Job: set and hold the play of two tapered roller bearings in a crane's hanging elbow joint.

The spindle carries an M50 x 1.5 thread. The nut bears upward on the lower bearing's inner ring, 50 mm in bore and about 63 mm over its end face. Arm, load and the bearings' own thrust press down on the nut with about 8 kN at the overload limit.

It sits deep in a housing with an 80.6 mm mouth, and can be reached only from straight below. Under it lies a 3 mm washer, keyed to the spindle, with 18 clearance holes for M4 screws on a 60 mm circle. M4 x 12 screws are to lock the nut to this washer. The fitter needs steps of no more than 0.05 mm in bearing play, and nothing may be bent to lock it. 80 a year; the joint is greased and capped.

A hook spanner can't get round a nut in that mouth: at 70 mm outside there are only 5.3 mm left beside it. All the holes are therefore in the face. Four plain 5 mm holes take a pin wrench, and four M4 threads between them take the lock screws, all on the washer's 60 mm circle.

The washer's holes are 20 degrees apart and the nut's threads 90. An opposite pair of threads thus meets holes every 10 degrees, which moves the nut by 1.5 / 36 = 0.04 mm.

The height is 11 mm. A 12 mm screw through the 3 mm washer goes in 9 mm and stays 2 mm clear of the bearing. Over that height 8 kN shears the thread with less than 10 MPa, so plain C45 is ample. The nut is turned and threaded from tube, which keeps its face square to the thread, then drilled and blackened.

The part in FreeCAD (millimetres):

```python
"""Elbow nut."""

import math

import FreeCAD as App
import Part
from FreeCAD import Vector

M4_D = 4
THREAD_D = 50
d, high = 70, 11
NUT_HOLES = 4
WRENCH_HOLE = 5
lock_r = (THREAD_D + d) / 4  # circle of the holes in nut and washer

blank = Part.makeCylinder(d / 2, high)
rims = [e for e in blank.Edges if isinstance(e.Curve, Part.Circle)]
nut = blank.makeChamfer(0.8, rims)

tools = [Part.makeCylinder(THREAD_D / 2, high)]
for size, first in ((M4_D, 0), (WRENCH_HOLE, 180 / NUT_HOLES)):
    for k in range(NUT_HOLES):
        a = math.radians(first + k * 360 / NUT_HOLES)
        tools.append(Part.makeCylinder(size / 2, high, Vector(lock_r * math.cos(a), lock_r * math.sin(a), 0)))

result = nut.cut(tools)
Part.show(result)
```
